- Four small wheels under the heels of a toy robot; 800,000 a year.
- Each pair shares a steel axle 2 mm across and 43 long, knurled at both ends. The axle turns in a carrier between the wheels.
- Datum: the axle's middle. The carrier's bearing ends at 9.8, and the boot's wall stands at 22.5.
- The boot's arch leaves a radius of 13.5 round the axle.
- The axle's height is set for a wheel of 25 mm.
- Load: 1 N each, and knocks when the toy falls from 1 m.
- It rolls less than 40 mm each way on hard floors, every 15 s.
- It must not come off in a child's hand.

Between bearing and boot there are 12.7 mm. The wheel is 12 wide, which leaves 0.2 on the inside and 0.5 on the outside, and gives the knurl a long grip. The bore is 1.92 mm on the 2 mm axle. A mouth of 2.6 mm guides the axle in when it is pressed.

Polypropylene suits this: it stretches over the knurl without cracking, and the load is only 1 N. How hard the wheel holds against a pull has to be tested.

Solid, it would be slow to cool and would sink. So it is a cup: a tread 1.1 to 1.2 mm thick, an end wall of 1.2 and a hub about 5 mm across. The open side faces the carrier. The tread tapers by 0.15 mm on the radius, so it leaves a one-piece cavity and has no seam to bump on. The outer edge is rounded by 0.5 mm.

The model, in build123d:

```python
"""Wheel. z = 0 is its open face, 10 from the axle's middle; z points outward, to the boot's wall."""

from build123d import *

TIGHT = 0.08
PIN_D = 2
WHEEL_D = 25
WHEEL_W = 12


def turned(*points):
    """A body of revolution about z, from its (radius, z) corners."""
    return Solid.revolve(Face(Wire.make_polygon([(r, 0, z) for r, z in points])), 360, Axis.Z)


r = WHEEL_D / 2
with BuildPart() as wheel:
    Cone(r, r - 0.15, WHEEL_W, align=(Align.CENTER, Align.CENTER, Align.MIN))
    fillet(wheel.edges().group_by(Axis.Z)[-1], 0.5)
    add(turned((2.3, 0), (r - 1.1, 0), (r - 1.3, WHEEL_W - 1.9), (r - 2, WHEEL_W - 1.2), (2.5, WHEEL_W - 1.2)), mode=Mode.SUBTRACT)
    add(turned((0, 0), (1.3, 0), ((PIN_D - TIGHT) / 2, 0.5), ((PIN_D - TIGHT) / 2, WHEEL_W), (0, WHEEL_W)), mode=Mode.SUBTRACT)

result = wheel.part
```
